A setter winds the saddle of a gear shaper along its bed by hand and needs to read its place to 5 mm. The scale lies on a fixed foot whose seat leans at 45°, is 190 mm long, and reaches from 22 mm below its centre line to 3 mm above it. A pointer on the saddle, level underneath, has its tip 22 mm above that line and 5.3 mm off the seat; from the seat's middle it travels 173 mm forward and 182 mm back. Cutting oil and chips fall on it all day. Forty are needed a year.

Oil, chips and wiping would soon take off print or paint, so the marks are engraved 0.3 mm deep in stainless steel 304. One laser run engraves the marks and cuts the outline.

The pointer covers 355 mm. The plate is 400 mm long, with marks from 195 mm on one side of the middle to 195 mm on the other, so they reach past both ends of the hand travel. Marks stand every 5 mm, 6 mm long, and every 50 mm they grow to 12 mm. They start at the upper edge, 23 mm above the centre line, right under the pointer's tip.

The seven long marks look alike, so without figures a setter who doesn't count them can misread the saddle's place by 50 mm. The figures 50 to 350 therefore stand under the long marks, counted from the plate's rear end: 5 mm high, from 4 to 9 mm above the centre line, and engraved in the same laser run. Their strokes are straight and 0.5 mm wide, like the marks.

The plate overhangs its foot by 105 mm at each end, so I make it 3 mm thick; the level pointer still clears its upper edge by about 1 mm. Two M4 holes sit 8 mm below the centre line, over the foot and away from the marks.

The model, in CadQuery:

```python
"""Saddle scale."""

import cadquery as cq

CLEAR = {3: 3.4, 4: 4.5, 5: 5.5, 6: 6.6, 8: 9, 10: 11, 12: 13.5, 16: 17.5, 20: 22}
TICK_W = 0.5
TICK_DEPTH = 0.3
SCALE_L, SCALE_W = 400, 46
SCALE_TICKS = [(x, 6 if x % 50 else 12) for x in range(5 - SCALE_L // 2, SCALE_L // 2, 5)]  # place, length
FIGURE_Y, FIGURE_PITCH = 6.5, 4  # middle of the figures' height, and the step from one to the next
SCALE_FIGURES = [  # place, figure; x points to the front, and the long marks are counted from the rear end
    (x + FIGURE_PITCH * (k - (len(number) - 1) / 2), figure)
    for x, number in [(x, str(x + SCALE_L // 2)) for x, length in SCALE_TICKS if length == 12]
    for k, figure in enumerate(number)
]
FIGURE_STROKES = [  # place in the figure, width, height, and the figures that have this stroke
    (0, 2.25, 3, TICK_W, "0235"),
    (0, 0, 3, TICK_W, "235"),
    (0, -2.25, 3, TICK_W, "0235"),
    (-1.25, 1.125, TICK_W, 2.75, "05"),
    (1.25, 1.125, TICK_W, 2.75, "0123"),
    (-1.25, -1.125, TICK_W, 2.75, "02"),
    (1.25, -1.125, TICK_W, 2.75, "0135"),
]
SCALE_SCREW_D, SCALE_GRIP = 4, 3
SCALE_SPOTS = [(-55, -8), (55, -8)]


def make_saddle_scale():
    t = SCALE_GRIP
    plate = (
        cq.Workplane("XY")
        .box(SCALE_L, SCALE_W, t, centered=(True, True, False))
        .edges("|Z")
        .fillet(2)
    )
    for length in (6, 12):
        ticks = (
            cq.Workplane("XY", origin=(0, SCALE_W / 2, t - TICK_DEPTH))
            .pushPoints([(x, 0) for x, tick_length in SCALE_TICKS if tick_length == length])
            .rect(TICK_W, 2 * length)
            .extrude(TICK_DEPTH)
        )
        plate = plate.cut(ticks)
    for u, v, width, height, figures in FIGURE_STROKES:
        strokes = (
            cq.Workplane("XY", origin=(0, FIGURE_Y, t - TICK_DEPTH))
            .pushPoints([(x + u, v) for x, figure in SCALE_FIGURES if figure in figures])
            .rect(width, height)
            .extrude(TICK_DEPTH)
        )
        plate = plate.cut(strokes)

    holes = cq.Workplane("XY").pushPoints(SCALE_SPOTS).circle(CLEAR[SCALE_SCREW_D] / 2).extrude(t)
    return plate.cut(holes)


result = make_saddle_scale()
```
